This part rolls about 12 mm along a steel wire each time a file's rings are opened or shut, and pushes the wire down as it goes. The wire is 4 mm thick and crosses below the part's axle at right angles. With the rings shut, the centres of wire and axle are 5.125 mm apart.

The axle is a 3.8 mm steel pin. Its two end faces leave a space 5.3 mm long. The force is 70 N at most. As the wire swings it drifts 0.7 mm along the axle's direction, and the part should keep it centred.

No lubricant, as paper is close by. Keep within 10 mm diameter. 10,000 openings, indoors; 1,000,000 pieces a year.

Running dry on a steel pin points to acetal, injection moulded. The pressure in the bore is low: 70/(3.8 × 4.5) = 4.1 MPa, leaving out the short length lost to a pocket.

With 0.25 mm of play in the bore, the wire lifts the roller 0.125 mm on its pin. The waist is therefore 2 × (5.125 + 0.125 − 2) = 6.5 mm. It is a groove of 2.8 mm radius, looser than the wire's 2 mm, so the wire can drift a little but is led back to the middle. The ends are 8 mm in diameter. Two mould splits free the groove.

The bore is 4.05 mm and the length 5 mm, which leaves 0.3 mm of end play. A gate scar on an end face could use that up and jam the roller. The gate therefore sits in a pocket 0.5 mm deep.

The model, in OpenSCAD:

```openscad
// Roller.

$fn = 96;

ROLLER_PIN = [6, 3.8, 2.8, 1.2];
ROLLER_PLAY = 0.25;
ROLLER_D = 8;
ROLLER_WAIST = 6.5;
ROLLER_L = 5;
ROLLER_BORE = ROLLER_PIN[1] + ROLLER_PLAY;
GROOVE_R = 2.8;
// the gate's scar lies sunk in one end face, so that the roller stays free
GATE_Y = 2.7;
POCKET_W = 1.6;
POCKET_DEPTH = 0.5;

eps = 0.01;

module roller() {
    rotate_extrude()
        difference() {
            translate([ROLLER_BORE / 2, 0])
                square([(ROLLER_D - ROLLER_BORE) / 2, ROLLER_L]);
            translate([ROLLER_WAIST / 2 + GROOVE_R, ROLLER_L / 2])
                circle(r = GROOVE_R);
        }
}

module pocket() {
    translate([0, 0, -eps])
        linear_extrude(POCKET_DEPTH + eps)
            hull()
                for (y = [0, GATE_Y])
                    translate([0, y])
                        circle(d = POCKET_W);
}

difference() {
    roller();
    pocket();
}
```
